This part carries the stator and bearings of a drone motor on a 2.5 mm deck, which has a 20 mm pilot hole and four 4.5 mm holes on a 30 mm circle, with a 1.3 mm thick seal ring (37.2 to 39.6 mm) lying on it. Above the deck's top face, the stator (38 mm bore, 10 mm high) starts at 6.5 mm and needs keying by a 2 mm dowel, 26° clockwise from one of those holes as seen from above, so that its winding's ends meet their posts in the deck; two 8 x 16 x 5 bearings stand with their outer faces 2 mm below and 19 mm above the deck, a 10.4 mm spacer between them and a 1 mm wave spring under the upper outer ring, and a rotor lip of 24.8 mm bore hangs down to 18 mm. It takes 2.1 N m of torque and 68 N of upward thrust in rain, and must be light; 5,000 a year.

The air gap depends on the stator and both bearings sharing one axis, so their seats are turned in one chucking from 6061-T6 bar, the lower bearing's with a back-boring tool that reaches through from above. The foot follows in a second.

Both bearing seats are 16.02 mm: the lower ring is bonded, the upper one slides on its spring. An 11.4 mm waist between them clears the spacer, and its lower shoulder takes the thrust. A 1 mm step under the foot squeezes the seal by 23% while metal still meets the deck.

Four pockets milled from below, 14.5 mm deep, take out weight and leave 8 mm ribs for the M4 threads. They stop 2 mm short of the top, so rain can't stand in them or run through. The bearing tube rises 1 mm into the rotor's lip, which sheds water. At the key, 2.1 N m / 19 mm is 110 N, about 11 MPa on the dowel's half-groove. The base is anodised against weather.

The model, in build123d:

```python
"""Motor base. Closed above, so that rain neither stands in it nor runs through it."""

import math
from build123d import *

FOOT = (Align.CENTER, Align.CENTER, Align.MIN)
HEAD = (Align.CENTER, Align.CENTER, Align.MAX)
DECK_Z = 31
PILOT_D, MOTOR_PCD = 20, 30  # motor foot: 4 x M4 on a 30 mm circle
SEAL_SEAT = 1
STATOR_BORE = 38
SHEET, SHEETS, STACK_Z = 0.2, 50, 37.5
STACK_H = SHEET * SHEETS
KEY_D = 2
KEY_L = STACK_H
STATOR_TURN = 19
BEARING_D = 16
BEARING_W = 5
BEARING_SEAT = BEARING_D + 0.02  # the lower outer ring is bonded with retaining compound; the upper one slides, greased
WAVE_SPRING = (15.7, 12, 1)  # outside, bore, fitted height; 0.25 thick and 1.4 free, it preloads the pair with 30 N the way that the thrust acts
BASE_LOW, BASE_TOP, BASE_TUBE_D, BASE_WAIST_D = 29, 50, 23.6, 11.4
BASE_FOOT_D, BASE_SHOULDER_D, BASE_TAP, BASE_DRILL = 37, 39.6, 9, 10.5
BASE_POCKET_RS, BASE_POCKET_H, BASE_POCKET_CORNER, BASE_RIB = (11, 17), 14.5, 2.6, 8
TAP_DRILL = {2.5: 2.05, 3: 2.5, 4: 3.3}


def polar(r, angle):
    return r * math.cos(math.radians(angle)), r * math.sin(math.radians(angle))


MOTOR_SCREWS = [polar(MOTOR_PCD / 2, 45 + 90 * k) for k in range(4)]


def turned(profile):
    """A round piece from its half section, (radius, z)."""
    with BuildPart() as piece:
        with BuildSketch(Plane.XZ):
            Polygon(*profile, align=None)
        revolve(axis=Axis.Z)
    return piece.part


WAVE_SPRING_Z = BASE_TOP - BEARING_W - WAVE_SPRING[2]


def base_profile():
    """Half section of the motor base, from the face that stands on the deck."""
    pilot, seat, bore, waist, tube = PILOT_D / 2 - 0.015, STATOR_BORE / 2 - 0.02, BEARING_SEAT / 2, BASE_WAIST_D / 2, BASE_TUBE_D / 2
    rebate, top, c = DECK_Z + SEAL_SEAT, STACK_Z + STACK_H, 0.3
    points = [(bore + c, BASE_LOW), (pilot - c, BASE_LOW), (pilot, BASE_LOW + c), (pilot, DECK_Z), (BASE_FOOT_D / 2, DECK_Z), (BASE_FOOT_D / 2, rebate), (BASE_SHOULDER_D / 2, rebate),
              (BASE_SHOULDER_D / 2, STACK_Z), (seat, STACK_Z), (seat, top - c), (seat - c, top), (tube, top), (tube, BASE_TOP - c), (tube - c, BASE_TOP), (bore + c, BASE_TOP), (bore, BASE_TOP - c),
              (bore, WAVE_SPRING_Z), (waist, WAVE_SPRING_Z), (waist, BASE_LOW + BEARING_W), (bore, BASE_LOW + BEARING_W), (bore, BASE_LOW + c)]
    return [(r, z - DECK_Z) for r, z in points]


def base_pocket_plan():
    """The pocket between two of the ribs that take the motor screws."""
    with BuildSketch() as plan:
        Circle(BASE_POCKET_RS[1])
        Circle(BASE_POCKET_RS[0], mode=Mode.SUBTRACT)
        apex = BASE_RIB / math.sqrt(2)
        Polygon((apex, 0), (apex + STATOR_BORE, -STATOR_BORE), (apex + STATOR_BORE, STATOR_BORE), align=None, mode=Mode.INTERSECT)
        fillet(plan.vertices().filter_by(lambda corner: abs(corner.Y) > 1), BASE_POCKET_CORNER)
    return plan.sketch


pocket = base_pocket_plan()
with BuildPart() as base:
    add(turned(base_profile()))
    with BuildSketch():
        with PolarLocations(0, len(MOTOR_SCREWS)):
            add(pocket)
    extrude(amount=BASE_POCKET_H, mode=Mode.SUBTRACT)
    with Locations(*MOTOR_SCREWS):
        Cylinder(4 / 2, BASE_TAP, align=FOOT, mode=Mode.SUBTRACT)
        Cylinder(TAP_DRILL[4] / 2, BASE_DRILL, align=FOOT, mode=Mode.SUBTRACT)
    with Locations((*polar(STATOR_BORE / 2, STATOR_TURN), STACK_Z + STACK_H - DECK_Z)):
        Cylinder(KEY_D / 2, KEY_L, align=HEAD, mode=Mode.SUBTRACT)

result = base.part
```
